The batteries of a cleaning machine stand in a bay at its tail, and a light cover has to close it. Measure from the floor's top and the machine's centreline, seen from above with left positive.

- It lies on four flanged M5 bosses in a polyethylene tank, 233 mm left and right, at heights of 100 and 380 mm. The tank may swell and warp by 2 mm.
- Free height: 420 mm above the floor.
- The battery tray, 396 mm wide, stands 3 mm behind the bosses' seats, and its webbing another 1.5 mm.
- A hand must reach the battery connector with the cover on: 40 mm left, just under the upper limit.
- A sight tube's elbow and clip, each up to 22 mm wide, stand 247 mm right, at 40 and 340 mm.
- It is visible, gets splashed and is knocked by trolleys.
- Yearly need: 400.

A large, shallow, visible panel at 400 a year suits vacuum forming: one cheap mould, and the colour is in the sheet. I take 3 mm ABS, which survives knocks.

The tray and its webbing stand up to 4.5 mm behind the seats, so a flat sheet would touch them. The middle is formed as a pan 7 mm deep, which leaves 2.5 mm. Its sides have 30 degrees of draft, so it leaves the mould easily and the sheet hardly thins. The pan also stiffens the panel.

The trimmed outline is 486 x 414 mm, with 3 mm of air above and below. A notch 124 mm wide and 52 mm deep in the top edge lets a hand in to the connector. Two notches in the right edge pass the sight tube's elbow and clip.

The screw holes are 9 mm for M5, under wide washers. That gives the 2 mm each way that the tank needs.

CAD program (CadQuery, mm):

```python
"""Battery cover, drawn where it stands in the machine.

x points left from the centreline, y to the rear, and z up from the ground: the floor's top is at z = 280, and the bosses' seats are at y = 1143.
"""

import math
import cadquery as cq


def tan(degrees):
    return math.tan(math.radians(degrees))


def back(y, x=0, z=0):
    """A workplane that looks to the rear; its u is -x."""
    return cq.Workplane(cq.Plane((x, y, z), (-1, 0, 0), (0, 1, 0)))


BOSS_H = 3  # height of the spin-weld bosses' flange
ROOMY = 9  # holes under large washers, which let a moulding warp and swell
FLOOR_Z = 280
TOOL_RUN_OUT = 20
COVER_WALL = 3
STEP_Z = 700
REAR_Y = 1140
SIGHT_AT = (-247, 320)
SIGHT_CLIP_Z = 620
COVER_PAN = 7
COVER_PAN_HALF = 208
COVER_HALF = 243
COVER_Y = REAR_Y + BOSS_H
COVER_PAN_Z = (240, 675)
COVER_SCREWS = [(-233, 380), (233, 380), (-233, 660), (233, 660)]
PLUG_AT = (40, 1112)


def cover_skin(wall=0):
    """A shallow pan on a flat flange."""
    flange, inset, (low, high) = COVER_Y + COVER_WALL - wall, wall * tan(30), COVER_PAN_Z
    middle = (low + high) / 2
    outline = (
        cq.Sketch()
        .rect(2 * (COVER_PAN_HALF - inset), high - low - 2 * inset)
        .vertices()
        .fillet(30 - inset)
    )
    pan = back(flange, z=middle).placeSketch(outline).extrude(COVER_PAN, taper=30)
    slab = back(flange, z=middle).rect(500, high - low + 90).extrude(-TOOL_RUN_OUT)
    pan_foot = cq.selectors.BoxSelector(
        (-COVER_PAN_HALF - 1, flange - 0.1, low - 5),
        (COVER_PAN_HALF + 1, flange + 0.1, high + 5),
    )
    return (
        slab.union(pan)
        .faces(">Y")
        .edges()
        .fillet(8 - wall)
        .edges(pan_foot)
        .fillet(3 + wall)
    )


def cover_opening(wide, high, radius, x, z):
    return back(COVER_Y, x, z).rect(wide, high).extrude(30).edges("|Y").fillet(radius)


cover_low, cover_high = FLOOR_Z + 3, STEP_Z - 3

cover = (
    cover_skin()
    .cut(cover_skin(COVER_WALL))
    .intersect(
        back(COVER_Y, z=(cover_low + cover_high) / 2)
        .rect(2 * COVER_HALF, cover_high - cover_low)
        .extrude(30)
    )
    # hand opening at the battery connector
    .cut(cover_opening(124, 110, 15, PLUG_AT[0], STEP_Z))
    # notch for the sight elbow
    .cut(cover_opening(30, 30, 10, *SIGHT_AT))
    # notch for the sight clip
    .cut(cover_opening(30, 30, 10, SIGHT_AT[0], SIGHT_CLIP_Z))
    .cut(
        back(COVER_Y + COVER_WALL)
        .pushPoints(COVER_SCREWS)
        .circle(ROOMY / 2)
        .extrude(-COVER_WALL)
    )
)

result = cover
```
